The front wall of a ball launcher's folding hopper carries a dot display. This part covers the electronics and holds the window.

Origin on the wall's hinge: x along it, y up, z outward, in mm.

- Wall: outer face at z18; half outline (96,-9) (127,23) (127,137) (102,160). Screws, 2.9 mm, come through it from behind at (±96.3,37), (±94.2,113), (±42.5,144).
- Circuit board: 164 x 128, centred on y75, front face at z25.2.
- Window: 147 x 122 x 2, corners 13, centred on y75.
- Light grid behind the window: a 1.2 mm flange of the window's width, with a block of cells 127 x 103.8 that reaches back to the board.
- Nothing beyond z40, so that the wall folds low.
- No fixings visible from the front; sun and stray balls. 3,000 a year.

Board, grid and window stack up to z33.2, and I let the front end exactly there. From a 2 mm rim on the wall's outline the sides slope up to a flat field, 161 x 137 mm, round the window. Slopes shed balls better than a box would, and they draw freely from a mould. PC-ABS is tough enough for those hits at a wall of about 2.3 mm, but only while it is new: sun makes its ABS brittle. So I chose a UV-stabilised PC-ASA at the same wall, which stays tough outdoors.

The window and the grid's flange drop into one seat, 3.2 mm deep, with 0.2 mm of play round the window, which lies flush. The seat's floor is 1.6 mm thick and 9 to 10 mm wide, which gives the adhesive room. The opening in it clears the block of cells by 0.2 mm a side.

Six bosses run back to the wall and take the screws from behind, so the front shows none. The holes of the upper two run on to z29. If they stopped at z26, 6.8 mm under the slope, they would leave a solid lump nearly three times as thick as the wall, and the bosses would show as sink marks. At z29 they end 3.8 mm under the slope, or 2.9 mm measured square to it, which is little more than the wall. The other four holes stop at z26, since the slope is only about 3 mm above them.

The part in CadQuery (millimetres):

```python
"""Display frame, of UV-stabilised PC-ASA."""

import math
import cadquery as cq

DRAFT = 1.0  # degrees
RIB_DRAFT = 0.6
PILOT = {2.2: 1.7, 2.9: 2.3, 3.5: 2.8, 4.2: 3.3, 4.8: 3.8}  # holes for thread-forming screws
BOSS = {2.2: 5, 2.9: 6.4, 3.5: 7.4, 4.2: 8.6}
SIDES = (1, -1)  # right (+x), left
PANEL_T = 7
HINGE_GAP = 5.5
TOP_HINGE_Z = 636.4
END_PIN_Z = 471
END_SET = 11
END_FOOT = -8.7
END_H = TOP_HINGE_Z - END_PIN_Z
END_WALL = [(96, END_FOOT), (127, 23), (127, 137), (102, END_H - HINGE_GAP)]
WINDOW, WINDOW_Y, WINDOW_T, MASK_T, DISPLAY_Z = (147, 122, 13), 75, 2, 1.2, 33.2
DOTS = (16, 13)
DOT_PITCH = 7.75
DISPLAY_SCREWS = [(side * x, WINDOW_Y + y) for side in SIDES for x, y in ((96.3, -38), (94.2, 38), (42.5, 69))]


def tan(degrees):
    return math.tan(math.radians(degrees))


def both(half):
    """A whole outline from its right half, which runs upward."""
    return half + [(-x, y) for x, y in half[::-1]]


def rect(x, y, w, h, r=0):
    return [(x + a * w / 2, y + b * h / 2, r) for a, b in ((-1, -1), (1, -1), (1, 1), (-1, 1))]


def outline(corners, inset=0.0, z=0.0):
    """Lines and arcs through convex corners (x, y, radius), anticlockwise, moved inward by inset."""
    points, turns = [cq.Vector(c[0], c[1], z) for c in corners], []
    for k, c in enumerate(corners):
        come = (points[k] - points[k - 1]).normalized()
        go = (points[(k + 1) % len(points)] - points[k]).normalized()
        inward = cq.Vector(-come.y - go.y, come.x + go.x, 0)
        apex = points[k] + inward * (inset / (1 + come.dot(go)))
        bend = math.atan2(come.cross(go).z, come.dot(go))
        r = max(c[2] - inset, 0.3) if len(c) > 2 and c[2] else 0
        reach = r * math.tan(bend / 2)
        middle = apex + (go - come).normalized() * (r / math.cos(bend / 2) - r) if r else None
        turns.append((apex - come * reach, middle, apex + go * reach))
    edges = []
    for (start, middle, end), following in zip(turns, turns[1:] + turns[:1]):
        if middle is not None:
            edges.append(cq.Edge.makeThreePointArc(start, middle, end))
        edges.append(cq.Edge.makeLine(end, following[0]))
    return cq.Wire.assembleEdges(edges)


def loft(*wires):
    return cq.Workplane(obj=cq.Solid.makeLoft(list(wires), True))


def display_mound(inset):
    face, frame = END_SET + PANEL_T, rect(0, WINDOW_Y, WINDOW[0] + 14, WINDOW[1] + 15, WINDOW[2] + 7)
    return loft(
        outline(both(END_WALL), 0.9 + inset, face - inset),
        outline(both(END_WALL), 1 + inset, face + 2 - 0.7 * inset),
        outline(frame, 0.2 * inset, DISPLAY_Z - inset),
    )


GRID, MASK_Z = (DOTS[0] * DOT_PITCH + 3, DOTS[1] * DOT_PITCH + 3), DISPLAY_Z - WINDOW_T - MASK_T

face = END_SET + PANEL_T
window_rim = (
    cq.Workplane("XY", origin=(0, WINDOW_Y, MASK_Z - 1.6))
    .box(WINDOW[0] + 4, WINDOW[1] + 4, DISPLAY_Z - MASK_Z + 1.6, centered=(True, True, False))
    .edges("|Z")
    .fillet(WINDOW[2] + 2)
)

# screw bosses, of their nominal size at the tip
boss_h = DISPLAY_Z - face
boss = cq.Solid.makeCone(BOSS[2.9] / 2, BOSS[2.9] / 2 + boss_h * tan(RIB_DRAFT), boss_h)
hollow = display_mound(2.3).cut(window_rim)
for x, y in DISPLAY_SCREWS:
    hollow = hollow.cut(cq.Workplane(obj=boss.translate(cq.Vector(x, y, face))))

# seat of light grid and window
window = rect(0, WINDOW_Y, *WINDOW)
seat = loft(
    outline(window, -0.2, MASK_Z),
    outline(window, -0.2 - (DISPLAY_Z + 1 - MASK_Z) * tan(DRAFT), DISPLAY_Z + 1),
)
grid = (
    cq.Workplane("XY", origin=(0, WINDOW_Y, DISPLAY_Z - 8))
    .box(GRID[0] + 0.4, GRID[1] + 0.4, 8, centered=(True, True, False))
    .edges("|Z")
    .fillet(2)
)
frame = display_mound(0).cut(hollow).cut(seat).cut(grid)

# the upper two are deeper, so that no thick lump sinks under the slope
for x, y in DISPLAY_SCREWS:
    depth = 11 if y > 140 else 8
    frame = frame.cut(cq.Workplane("XY", origin=(x, y, face - 1)).circle(PILOT[2.9] / 2).extrude(depth + 1))

result = frame
```
